In a walking-assist joint drive, the gear's thin steel cup is screwed to the output through its boss, and something must lie between boss and screw heads. The boss is 23 mm across, with a shaft of 11 mm through its middle. Six M3 screws stand on a 17 mm circle, with 5.5 mm heads, each clamping with about 4 kN. Two 3 mm dowels stand on an 18.5 mm circle, 180 degrees apart and each midway between two screws. They end 0.5 mm below the boss's face in open slots, and must not creep out. The cup's inside is 34 mm wide, and the rotor begins 10 mm above the boss. The joint passes 28 N m, reversing at every step. It runs in grease. Twenty a year.

Each head presses on the ring between 3.4 and 5.5 mm diameter, about 14.7 mm2, so 4 kN makes 272 MPa. Annealed stainless steel would settle under that and the screws would lose their grip. Hard 301 spring sheet does not.

One ring for all six screws also covers both dowel slots. The dowels can then rise 0.5 mm at most, which loose washers would not ensure.

The ring is 23 mm outside, like the boss, so it stays off the thin wall that flexes. Its 11.3 mm bore passes the shaft without centring on it, and the 3.4 mm holes leave at least 1.1 mm of metal to either edge. At 1.5 mm thick, with 3 mm heads on top, it stays 5.5 mm clear of the rotor. It is flat, so it is laser-cut from sheet and needs no tool.

The model, in CadQuery:

```python
"""Clamp ring. The washer between the cup's boss and its screws; it keeps the dowels in."""

import cadquery as cq

CLEAR = {2: 2.2, 2.5: 2.9, 3: 3.4, 5: 5.5, 6: 6.6}
CUP_BOSS_D = 23
CUP_PCD = 17
CUP_SCREWS = 6
CLAMP_T, CLAMP_BORE = 1.5, 11.3

clamp = (
    cq.Workplane("XY")
    .circle(CUP_BOSS_D / 2)
    .circle(CLAMP_BORE / 2)
    .extrude(CLAMP_T)
    .cut(
        cq.Workplane("XY")
        .polarArray(CUP_PCD / 2, 0, 360, CUP_SCREWS)
        .circle(CLEAR[3] / 2)
        .extrude(CLAMP_T)
    )
)

result = clamp
```
